This housing joins a steering valve to its bracket and guides the sleeve that works the spool. Stations are along the valve's axis from the valve housing's flange.

- Valve housing: two 9 mm bolt holes, 30 mm either side of the axis
- Spacer: 29 mm round, entering 2 mm
- Sleeve: 23.92 mm round, from 7.5 to 50 at rest; it slides 1.5 mm each way and must stop dead at the far end
- Ball stud: centre at 35. Its 16 mm ball enters from the side, 2 mm nearer the flange; its shank then leaves the same way, 12.8 mm thick at the outside
- Boot and band made for a 33 mm round outside
- Bracket arm: face at 108, 25 mm thick, with a 15.5 mm hole on the axis
- 2 kN along the axis, both ways; engine vibration
- Grease to be renewed from outside
- 4,000 a year

The shape has a flange, a barrel and a lug, so it is sand cast in ductile iron and then bored, drilled and tapped.

The 24 mm bore ends at 51.5 mm, and that floor is the sleeve's stop. The wall round it is 4.5 mm. A 20 mm window centred at 34.2 mm lets the ball in at its offset position and clears the moving shank afterwards.

The far end is tapped M14 for 36 mm. One bolt through the arm holds the valve, and the arm's 15.5 mm hole lets it shift for alignment before tightening. Against vibration, a 2 mm saw slit opens one side of the thread, and an M8 pinch bolt through the lug closes it on the bolt.

A 12 mm drilling joins thread and bore. An M6 nipple hole at 66 mm feeds grease into it, behind the sleeve. The flange has two M8 threads for the valve housing.

The model, in CadQuery:

```python
"""Adapter."""

from math import atan, cos, radians, sin, sqrt, tan
import cadquery as cq

DRAFT = 1.5
STOCK = 1.5
SAND_STOCK = 2.5
BLEND = 2
VALVE_TRAVEL = 1.5
M6 = (6, 1)
M8 = (8, 1.25)
M14 = (14, 2)
ARM_AT = -7
BALL_AT = -80
FLANGE_AT = -115
BOLT_X = 30
FLANGE_R = 20
BOLT_EAR_R = 7.5
ADAPTER_FLANGE = 11
BOLT_HOLE = 9
ADAPTER_D, ADAPTER_L, BALL_Z = 33, ARM_AT - FLANGE_AT, BALL_AT - FLANGE_AT
PINCH_X, PINCH_Z, PINCH_R, PINCH_H, PINCH_SEAT = -14, 90, 10, 13, 17
SLIT_W, SLIT_SAW, SLIT_X, SLIT_Z, ADAPTER_TAPPED = 2, 50, -29.5, 99, 36
NIPPLE_Z, NIPPLE_X, NIPPLE_BOSS, NIPPLE_TAPPED = 66, -20.5, 12, 8
SEAT_BACK = 11
ADAPTER_WINDOW = (20, BALL_Z - 0.8)
SLEEVE_D = 24
SLEEVE_FLOOR = 4
SPACER_D = 29
SPACER_L = 4
SLEEVE_END = BALL_Z + SEAT_BACK + SLEEVE_FLOOR


def rod(d, start, way, length):
    return cq.Workplane(cq.Plane(origin=start, normal=way)).circle(d / 2).extrude(length)


def core_d(thread):
    """The tap drill."""
    return round((thread[0] - thread[1]) * 20) / 20


def slab(z0, z1, reach=60):
    """The room between two stations, with draft from the parting Y = 0."""
    lean = reach * tan(radians(DRAFT))
    return (
        cq.Workplane("YZ", origin=(-reach, 0, 0))
        .polyline([(0, z0), (reach, z0 + lean), (reach, z1 - lean), (0, z1), (-reach, z1 - lean), (-reach, z0 + lean)])
        .close()
        .extrude(2 * reach)
    )


def flange(z0, z1):
    """The two-bolt flange of adapter and housing."""
    reach = BOLT_X * FLANGE_R / (FLANGE_R - BOLT_EAR_R)
    rise = FLANGE_R / sqrt(1 - (FLANGE_R / reach) ** 2)
    return (
        cq.Workplane("XY", origin=(0, 0, z0))
        .polyline([(reach, 0), (0, rise), (-reach, 0), (0, -rise)])
        .close()
        .extrude(z1 - z0)
        .edges("<X or >X")
        .fillet(BOLT_EAR_R)
        .edges("<Y or >Y")
        .fillet(FLANGE_R)
        .intersect(slab(z0, z1))
    )


def neck(d, foot, end):
    """A barrel that blends into its flange."""
    return (
        cq.Workplane("XZ")
        .moveTo(0, 0)
        .lineTo(FLANGE_R - 0.5, 0)
        .lineTo(FLANGE_R - 0.5, foot)
        .lineTo(d / 2 + BLEND, foot)
        .tangentArcPoint((d / 2, foot + BLEND), relative=False)
        .lineTo(d / 2, end)
        .lineTo(0, end)
        .close()
        .revolve(360, (0, 0, 0), (0, 1, 0))
    )


def pinch_lug():
    """The lug for the pinch bolt, its flanks tangent to the round end."""
    root = PINCH_X + PINCH_R
    top, bottom = 2 * atan(14 / PINCH_R), -2 * atan(19 / PINCH_R)
    return (
        cq.Workplane("XZ")
        .moveTo(root, PINCH_Z - 19)
        .lineTo(root, PINCH_Z + 14)
        .lineTo(PINCH_X + PINCH_R * cos(top), PINCH_Z + PINCH_R * sin(top))
        .threePointArc(
            (PINCH_X - PINCH_R, PINCH_Z),
            (PINCH_X + PINCH_R * cos(bottom), PINCH_Z + PINCH_R * sin(bottom)),
        )
        .close()
        .extrude(PINCH_H + STOCK, both=True, taper=DRAFT)
    )


def adapter_casting():
    nipple = (
        cq.Workplane("XZ", origin=(NIPPLE_X, 0, NIPPLE_Z))
        .polyline([(-0.2, 0), (0.2, NIPPLE_BOSS / 2), (8, NIPPLE_BOSS / 2 + 2), (8, 0)])
        .close()
        .revolve(360, (0, 0, 0), (1, 0, 0))
    )
    return (
        neck(ADAPTER_D, ADAPTER_FLANGE - 0.7, ADAPTER_L + SAND_STOCK)
        .intersect(slab(-SAND_STOCK, ADAPTER_L + SAND_STOCK))
        .union(flange(-SAND_STOCK, ADAPTER_FLANGE))
        .union(pinch_lug())
        .union(nipple)
    )


bore = (
    cq.Workplane("XZ")
    .polyline([
        (0, 0),
        (SPACER_D / 2, 0),
        (SPACER_D / 2, SPACER_L / 2),
        (SLEEVE_D / 2, SPACER_L / 2),
        (SLEEVE_D / 2, SLEEVE_END + VALVE_TRAVEL),
        (core_d(M14) / 2, SLEEVE_END + VALVE_TRAVEL),
        (core_d(M14) / 2, ADAPTER_L - ADAPTER_TAPPED),
        (M14[0] / 2, ADAPTER_L - ADAPTER_TAPPED),
        (M14[0] / 2, ADAPTER_L),
        (0, ADAPTER_L),
    ])
    .close()
    .revolve(360, (0, 0, 0), (0, 1, 0))
)

bolt_holes = (
    cq.Workplane("XY")
    .pushPoints([(BOLT_X, 0), (-BOLT_X, 0)])
    .circle(M8[0] / 2)
    .extrude(ADAPTER_FLANGE + 1)
)

slit = (
    cq.Workplane("XZ")
    .center(SLIT_X, (ADAPTER_L + 20 + SLIT_Z) / 2)
    .slot2D(ADAPTER_L + 20 - SLIT_Z + SLIT_SAW, SLIT_SAW, 90)
    .extrude(SLIT_W / 2, both=True)
)

adapter = (
    adapter_casting()
    .intersect(cq.Workplane("XY").circle(2 * BOLT_X).extrude(ADAPTER_L))
    .cut(bore)
    .cut(bolt_holes)
    .cut(rod(ADAPTER_WINDOW[0], (0, 0, ADAPTER_WINDOW[1]), (1, 0, 0), 30))
    .cut(rod(M8[0], (PINCH_X, 0, PINCH_Z), (0, -1, 0), 30))
    .cut(rod(BOLT_HOLE, (PINCH_X, 0, PINCH_Z), (0, 1, 0), 30))
    .cut(rod(PINCH_SEAT, (PINCH_X, PINCH_H, PINCH_Z), (0, 1, 0), 10))
    .cut(slit)
    .cut(rod(core_d(M6), (0, 0, NIPPLE_Z), (-1, 0, 0), 30))
    .cut(rod(M6[0], (NIPPLE_X + NIPPLE_TAPPED, 0, NIPPLE_Z), (-1, 0, 0), 10))
)

result = adapter
```
